This wire carries a frying basket from below. Two per basket, 8,000 a year.

Datum: the middle of the basket's underside. The mesh box is 210 mm long outside. The rim's wire runs round it, 107 mm from the middle at each end, with its underside 141 mm up. The part starts under the rim at one end, passes beneath the mesh and finishes under the rim at the other.

The basket stands on it, on a flat perforated plate. At the back, a hanging hook's bar crosses its outer side 64 mm up; at the front, the handle's foot crosses it 20 mm up. When the basket hangs to drain, the hook pulls this wire outwards with 28 N. The basket also leans on it then.

It works in oil at up to 190 °C and is washed daily.

A single U of 304 stainless wire does the whole job: two uprights and a floor bar, with no joint under the load.

The hook's pull sizes it. The back upright is a beam of 139 mm between floor bar and rim, loaded 62 mm up: 28 × 62 × 77 / 139 = 0.96 N·m. In 4 mm wire that makes 153 N/mm². In 3 mm wire it would be over 360, and the upright would bend for good.

The uprights stand 214 mm apart on centres. They touch the mesh's ends along their length and finish squarely under the rim's wire, where they are butt-welded. Their outer sides are free for the hook and the handle's feet, which simply cross them and are welded there. The bends have a 6 mm centre-line radius.

The part in CadQuery (millimetres):

```python
"""Basket rib, drawn on the basket's middle line with the basket's length along Y; the two stand 35 mm to either side of that line."""

import cadquery as cq

BASKET_L = 210
BASKET_H = 145
FRAME_D = 4
WIRE_R = 6
RIM_Z = BASKET_H - FRAME_D / 2

# A wire that runs down one wall of the basket and up the other.
span = BASKET_L + FRAME_D
floor = FRAME_D / 2
top = RIM_Z - FRAME_D / 2

d = FRAME_D
r = WIRE_R

path = (
    cq.Workplane("YZ")
    .moveTo(span / 2, top)
    .lineTo(span / 2, floor + r)
    .tangentArcPoint((-r, -r), relative=True)
    .lineTo(-span / 2 + r, floor)
    .tangentArcPoint((-r, r), relative=True)
    .lineTo(-span / 2, top)
)

wire = cq.Workplane("XY", origin=(0, span / 2, top)).circle(d / 2).sweep(path)

result = wire
```
